At the bottom of a fast three-armed spraying mechanism, a small carrier holds two spray valves. It hops from weed to weed, about one hop every two seconds, so every gram counts.

Requirements, from the carrier's centre:

- Three aluminium cross bars, 12 mm in diameter and 66 mm long, are fixed to it for good. Their axes lie level, 50 mm out and square to the radius, at 30°, 150° and 270°.
- Each bar has a collar that begins 12.5 mm from its middle and should stop against the carrier's edge.
- Two valves, 24 mm in diameter, stand on top at 17 mm either side along the 90° line. Each has an M8 stem 10 mm long, and needs a 4 mm nut below.
- A cover, 84 mm in diameter, is held by two M4 screws 30 mm either side along the 0° line.
- Payload 0.1 kg; spray, dust and wet leaves.
- 60 a year.

Everything mounts on one plane, so a flat plate does the job. I laser cut it from 4.76 mm 6061, which welds to the bars. The thickness gives the M8 stems nearly four turns of thread, and stem length remains for a full lock nut below: 4.76 + 4 = 8.76 of 10 mm.

The disc is 84 mm across, so the cover's rim is supported all round. Three tabs, 25 mm wide, end 44 mm from the centre, exactly where a 12 mm bar at 50 mm begins. Their width lets the bar's collar stop against the tab's side, which places the bar for welding without a fixture stop.

The valve and cover holes are tapped in the plate, so the cover screws need no nuts. It is tumbled, since hands reach under it to clear the nozzles, and anodised after welding.

The part in OpenSCAD (millimetres):

```openscad
// Platform.

$fn = 192;

PLATE = 4.76;
AZIMUTHS = [30, 150, 270];
ARM_D = 25;
PLATFORM_R = 50;
BAR_D = 12;
VALVE_Y = 17;
VALVE_COVER_D = 84;
VALVE_SCREW_X = 30;
SIDES = [-1, 1];

reach = PLATFORM_R - BAR_D / 2;

module outline() {
    circle(d = VALVE_COVER_D);
    for (a = AZIMUTHS)
        rotate(a)
            translate([0, -ARM_D / 2])
                square([reach, ARM_D]);  // a cross bar is welded to each tab
}

module platform() {
    linear_extrude(PLATE, center = true)
        difference() {
            outline();
            for (s = SIDES) {
                translate([0, s * VALVE_Y]) circle(d = 8);  // M8
                translate([s * VALVE_SCREW_X, 0]) circle(d = 4);  // M4
            }
        }
}

platform();
```
